- Cross-member under the load bay of a small outdoor delivery robot. 40 a year, two in each robot.
- Datum: the middle of its top face.
- It spans two side rails of 20 mm square 6063 tube with 1.5 mm walls. Their inner faces are 438 mm apart and their tops are level with the datum.
- A removable bay floor lies above, held by M4 screws 170 mm either side of the middle. They can be reached only from above.
- Load: 15 kg of goods. Allow 450 N at the middle for kerbs and bumps.
- The battery's top lies 21.8 mm below the datum. On one of the two members, a 2.5 mm foam pad under the member must be squeezed on the battery to hold it down.
- Damp air, -10 to 40 °C.

The rails are welded 6063, so I use the same 20 × 20 × 1.5 tube in 6063-T6, sawn square to 438 mm and welded between them.

At the middle the load gives 450 N × 438 mm / 4 = 49 N m. Over a section modulus of 637 mm³ that is 77 MPa, under half of what the tube takes away from its welds. The 20 mm height leaves 1.8 mm over the battery, which squeezes the 2.5 mm pad.

A 1.5 mm wall holds only about two turns of an M4 thread. The two screw places therefore get 6 mm holes for blind rivet nuts, in the top wall only. A 3 mm hole in the same wall, 30 mm from the middle, lets hot air out while the second end is welded shut, even if the screw places are drilled afterwards.

CAD program (OpenSCAD, mm):

```openscad
// Deck tube, drawn upside down along X: the origin is the tube's centre, and the middle of its top face lies at z = -10.

$fn = 96;

TUBE = 20;
TUBE_WALL = 1.5;
FRAME_HALF = 239;
VENT_D = 3;
VENT_X = -30;
INNER_HALF = FRAME_HALF - TUBE;
DECK_SCREW_Y = 170;
RIVET_NUT_HOLE = 6;

CROSS_L = 2 * INNER_HALF;

module tube(length, width, height) {
    rotate([90, 0, 90])
        linear_extrude(height = length, center = true)
            difference() {
                square([width, height], center = true);
                square([width - 2 * TUBE_WALL, height - 2 * TUBE_WALL], center = true);
            }
}

module hole(x, d) {
    translate([x, 0, -TUBE])
        cylinder(h = TUBE, d = d);
}

difference() {
    tube(CROSS_L, TUBE, TUBE);
    hole(VENT_X, VENT_D);
    for (y = [-DECK_SCREW_Y, DECK_SCREW_Y])
        hole(y, RIVET_NUT_HOLE);
}
```
